A lit line on the right side of a delivery robot shows guests what it is about to do. This part is the window for that light.

- Datum: on the ground under the robot's middle; x forward, z up.
- Path: an arc through (91, 534), (128, 571) and (160, 599), on the curved side of the body.
- Opening: a black band surrounds the part, with a slot 12.4 mm wide and round ends along that path. The band's face stands 1.9 mm proud of the body's skin, and the light should lie level with it.
- Seat: the floor of a groove, 0.7 mm below the skin. Light comes through a 7 mm slot in it.
- Source: three LEDs on a board about 27 mm behind. They shouldn't show as separate points.
- Exposure: hands, luggage, cleaning cloths.
- Number: 1,000 a year.

The part must scatter light, follow a surface that curves both ways and survive knocks from luggage. Diffusing polycarbonate is tough, and moulding gives the curved faces directly; a strip cut from sheet would have to be bent to fit.

- **Thickness:** 2.5 mm. With 0.1 mm of tape on the groove's floor, the face is level with the band.
- **Width:** 12 mm, which leaves 0.2 mm to the band on each side. It overlaps the 7 mm slot by 2.5 mm on both sides, and the tape holds there without blocking the light.
- **Length:** about 107 mm over the round ends.
- **Gate:** at the lower end, on a flat set back 0.5 mm. The gate's stub then stays clear of the band and needs no careful trimming.
- **Evenness:** the 27 mm behind the part lets the three beams spread before they meet it. Whether they blend fully is to be tested with the chosen grade.

The part in build123d (millimetres):

```python
"""Right light bar."""

import functools
import math
from build123d import *

THIN_WALL = 2.5
TOP_Z, TOP_TILT = 782, 9  # the seam under the top cover falls toward the rear
BODY_ROWS = [  # height, tilt, section
    (204, 0, (-231, 237, 222, 2.9, 3.1)),
    (300, 0, (-229, 232, 223, 2.8, 3.9)),
    (396, 1, (-220, 221, 218, 2.8, 4.6)),
    (492, 2.5, (-204, 210, 209, 2.8, 5.2)),
    (588, 4.5, (-183, 201, 197, 2.8, 5.7)),
    (685, 6.7, (-158, 194, 182, 2.8, 6.1)),
    (TOP_Z, TOP_TILT, (-132, 188, 166, 2.8, 6.5)),
]
FRONT_SEAM = 150
BAND_GROOVE, TAPE = 0.7, 0.1
BAR_ARC, BAR_W = [(91, 534), (128, 571), (160, 599)], 12  # the light bar in the band
GATE_FLAT = 0.5  # off the bar's lower end, as room for the gate's vestige
X, Y, Z = Vector(1, 0, 0), Vector(0, 1, 0), Vector(0, 0, 1)


def polar(radius, degrees, about=(0, 0)):
    return about[0] + radius * math.cos(math.radians(degrees)), about[1] + radius * math.sin(math.radians(degrees))


def level(z, tilt=0):
    """A plane at height z that rises toward the front."""
    return Plane((0, 0, z), X.rotate(Axis.Y, -tilt), Z.rotate(Axis.Y, -tilt))


def along(y):
    """The upright plane at y, drawn in (x, z); it faces -y."""
    return Plane.XZ.offset(-y)


def outline(rear, front, half, full_rear, full_front, inset=0, start=180):
    """One section of the skin, or the line that runs inset inside it; the spline closes at the bearing start."""
    middle, length, points, count = (rear + front) / 2, (front - rear) / 2, [], 40
    for k in range(count):
        c, s = polar(1, start + 360 * k / count)
        full = full_front if c > 0 else full_rear
        reach = (abs(c) ** full + abs(s) ** full) ** (-1 / full)
        normal = Vector(math.copysign(abs(c) ** (full - 1), c) / length, math.copysign(abs(s) ** (full - 1), s) / half).normalized()
        points.append(Vector(middle + length * reach * c, half * reach * s) - normal * inset)
    return Face(Wire([Edge.make_spline(points, periodic=True, parameters=list(range(count + 1)))]))


@functools.cache
def body(inset=0):
    with BuildPart() as skin:
        loft([level(z, tilt) * outline(*section, inset, -90) for z, tilt, section in BODY_ROWS])
    return skin.part


def bar_zone(width, short=0):
    with BuildPart() as zone:
        with BuildSketch(along(FRONT_SEAM)):
            SlotArc(Edge.make_three_point_arc(*BAR_ARC).trim(short, 1 - short), width)
        extrude(amount=90, dir=Y)
    return zone.part


@functools.cache
def make_left_light_bar():
    with BuildPart() as bar:
        add(bar_zone(BAR_W) & body(BAND_GROOVE - TAPE - THIN_WALL))
        add(body(BAND_GROOVE - TAPE), mode=Mode.SUBTRACT)
        split(bisect_by=level(BAR_ARC[0][1] - BAR_W / 2 + GATE_FLAT))
    return bar.part


piece = make_left_light_bar()

with BuildPart() as mirrored:
    mirror(piece, about=Plane.XZ)

result = mirrored.part
```
